This slide carries a 3 kg torch along an arm, 74 mm in front of its lead screw. The arm swings right round a pipe, and the torch tilts 45° either way and slides up and down in its holder: its centre of mass lies up to 145 mm from the screw's axis, and up to 110 mm along the arm from the torch bar. From the screw's axis, two 16 mm rods lie 23 mm above and below, for 18 mm bushes 15 long. The nut is 18 mm round, with a 36 × 20 × 4 flange and two M3 screws 13 mm either side. The torch bar seats 44 mm in front and 69 above: 14 mm spigot 2.5 long, M6 from behind, 4 mm dowel 10.5 below.

The arm is a tube open in front, 74 mm high inside. Over the far 25 mm of travel, a wall with its screws lies 24 to 34.2 mm in front. A home switch 21 mm behind and 31 above must see metal within 2 mm. Between stops there are 402 mm, of which 350 must be travel. A 24 × 45 mm level goes on the front with two M3. Dust and sparks; 100 a year.

The end wall decides the shape. A body runs inside the tube and a plate outside it, joined by a neck over only the first 18 mm at the root end. Beyond the neck a gap from 23 to 35 mm in front of the screw lets the wall and its screws pass.

Travel leaves 52 mm of length; I use 46. The bushes sit at both ends, 31 mm apart between middles. As the arm swings, the torch's 30 N act up to 145 mm from the screw's axis and twist the slide by 4.4 N m, which rods 46 mm apart take with 95 N each. Along the rods they act up to 117 mm from the bushes' middle, as the bar sits 7 mm beyond it: 3.5 N m, or 113 N at either end. With its share of the weight a bush then bears 112 N at most, under 0.5 N/mm² on 16 × 15 mm, light work.

It is milled from 6061 to keep the moving mass down. Both bush seats are bored right through, so each pair is in line. The nut's flange lies in a 4 mm pocket and costs no travel. The body's back is 20 mm behind the screw, 1 mm from the switch. The 9 mm plate rises in a rounded ear for the torch bar.

CAD program (CadQuery, mm):

```python
"""Carriage. x runs along the lead screw, away from the root end; -y is the front, and z is up. The screw's axis lies at y = 74, z = 219."""

import cadquery as cq

SIDES = (-1, 1)
ARM_Y = 74
ARM_Z = 219
ROD_SPACING = 46
CARRIAGE_X, CARRIAGE_L, CARRIAGE_FACE, CARRIAGE_PLATE, CARRIAGE_BOTTOM, CARRIAGE_TOP = 44, 46, 30, 9, 176, 262
CARRIAGE_END = CARRIAGE_X + CARRIAGE_L
CARRIAGE_BODY, CARRIAGE_H, CARRIAGE_NECK = (51, 94), 70, 18
BUSH_D = 18
NUT_D = 18
NUT_FLANGE = (36, 20, 4)
NUT_SCREW_Y = 13
LEVEL_X = 66
LEVEL_Z = 233
LEVEL_SCREWS = ((-7, 0), (-7, -15))
BAR_X = 74
BAR_Z = 288
EAR_R = 14
BAR_SPIGOT_D, BAR_SPIGOT_L, BAR_DOWEL_R, PIN_D = 14, 2.5, 10.5, 4
GRIP = 0.02  # holes for dowels and bearings are this much under size, and slip holes for dowels this much over
PITCH = {3: 0.5}  # ISO threads, coarse
CLEARANCE = {6: 6.6}


def turned(*profile):
    """Revolves a profile of (diameter, z) about z."""
    points = [(d / 2, z) for d, z in profile]
    return cq.Workplane("XZ").polyline(points).close().revolve(360, (0, 0, 0), (0, 1, 0)).val()


def tapped(d, depth):
    drill, drill_depth = d - PITCH[d], depth + 2 * PITCH[d]
    return turned((0, 0), (d, 0), (d, -depth), (drill, -depth),
                  (drill, -drill_depth), (0, -drill_depth - 0.3 * drill))


def reamed(d, depth, lead=0.4):
    drill, drill_depth = round(d - 0.2, 1), depth + 0.5
    return turned((0, 0), (d + 2 * lead, 0), (d, -lead), (d, -depth), (drill, -depth),
                  (drill, -drill_depth), (0, -drill_depth - 0.3 * drill))


def bored(d, depth, lead):
    return turned((0, 0), (d + 2 * lead, 0), (d, -lead), (d, -depth), (0, -depth))


near, far = CARRIAGE_BODY
back = CARRIAGE_FACE + CARRIAGE_PLATE
body_bottom, body_top = ARM_Z - CARRIAGE_H / 2, ARM_Z + CARRIAGE_H / 2

front_plane = cq.Workplane("XZ", origin=(0, CARRIAGE_FACE, 0))
back_plane = cq.Workplane("ZX", origin=(0, back, 0))
end_plane = cq.Workplane("YZ", origin=(CARRIAGE_END, 0, 0))
nut_seat = cq.Workplane("YZ", origin=(CARRIAGE_END - NUT_FLANGE[2], 0, 0))

plate = (
    cq.Workplane("XZ", origin=(0, CARRIAGE_FACE, 0))
    .moveTo(CARRIAGE_X, CARRIAGE_BOTTOM)
    .lineTo(CARRIAGE_END, CARRIAGE_BOTTOM)
    .lineTo(CARRIAGE_END, CARRIAGE_TOP)
    .lineTo(BAR_X + EAR_R, BAR_Z)
    .threePointArc((BAR_X, BAR_Z + EAR_R), (BAR_X - EAR_R, BAR_Z))
    .lineTo(BAR_X - EAR_R, CARRIAGE_TOP)
    .lineTo(CARRIAGE_X, CARRIAGE_TOP)
    .close()
    .extrude(-CARRIAGE_PLATE)
    .edges("|Y")
    .edges(cq.selectors.NearestToPointSelector((BAR_X - EAR_R, CARRIAGE_FACE + CARRIAGE_PLATE / 2, CARRIAGE_TOP)))
    .fillet(5.5)
)

body = (
    cq.Workplane("XY")
    .box(CARRIAGE_L, far - back, CARRIAGE_H, centered=False)
    .translate((CARRIAGE_X, back, body_bottom))
    .edges("|X and >Y")
    .fillet(2)
)

carriage = (
    plate.union(body)
    .edges("|X")
    .edges(cq.selectors.BoxSelector(
        (CARRIAGE_X, back - 0.1, body_bottom - 1), (CARRIAGE_END, back + 0.1, body_top + 1)))
    .fillet(7.5)
)

# the end cover passes between plate and body
carriage = carriage.cut(
    cq.Workplane("XY")
    .box(CARRIAGE_L - CARRIAGE_NECK, near - back, CARRIAGE_TOP - CARRIAGE_BOTTOM, centered=False)
    .translate((CARRIAGE_X + CARRIAGE_NECK, back, CARRIAGE_BOTTOM))
)

# bushes for the rods, with a lead-in at both ends
carriage = (
    carriage.copyWorkplane(end_plane)
    .pushPoints([(ARM_Y, ARM_Z + s * ROD_SPACING / 2) for s in SIDES])
    .hole(BUSH_D)
    .edges("%CIRCLE")
    .filter(lambda e: abs(e.radius() - BUSH_D / 2) < 0.01)
    .chamfer(0.5)
)

# nut
nut_pocket = (
    cq.Workplane("YZ", origin=(CARRIAGE_END, 0, 0))
    .center(ARM_Y, ARM_Z)
    .slot2D(NUT_FLANGE[0] + 0.4, NUT_FLANGE[1] + 0.4)
    .extrude(-NUT_FLANGE[2])
)
nut_screw = tapped(3, 8)
carriage = (
    carriage.cut(nut_pocket)
    .copyWorkplane(end_plane)
    .pushPoints([(ARM_Y, ARM_Z)])
    .hole(NUT_D + 0.5)
    .copyWorkplane(nut_seat)
    .pushPoints([(ARM_Y + s * NUT_SCREW_Y, ARM_Z) for s in SIDES])
    .cutEach(lambda loc: nut_screw.moved(loc), True)
)

# bar: spigot, dowel and a countersunk screw ISO 10642
spigot_seat = bored(BAR_SPIGOT_D, BAR_SPIGOT_L + 0.3, 0.3)
dowel_hole = reamed(PIN_D + GRIP, 5)
level_screw = tapped(3, 6.5)
carriage = (
    carriage.copyWorkplane(front_plane)
    .pushPoints([(BAR_X, BAR_Z)])
    .cutEach(lambda loc: spigot_seat.moved(loc), True)
    .copyWorkplane(back_plane)
    .pushPoints([(BAR_Z, BAR_X)])
    .cskHole(CLEARANCE[6], 2.24 * 6, 90)
    .copyWorkplane(front_plane)
    .pushPoints([(BAR_X, BAR_Z - BAR_DOWEL_R)])
    .cutEach(lambda loc: dowel_hole.moved(loc), True)
    .copyWorkplane(front_plane)
    .pushPoints([(LEVEL_X + u, LEVEL_Z + v) for u, v in LEVEL_SCREWS])
    .cutEach(lambda loc: level_screw.moved(loc), True)
)

result = carriage
```
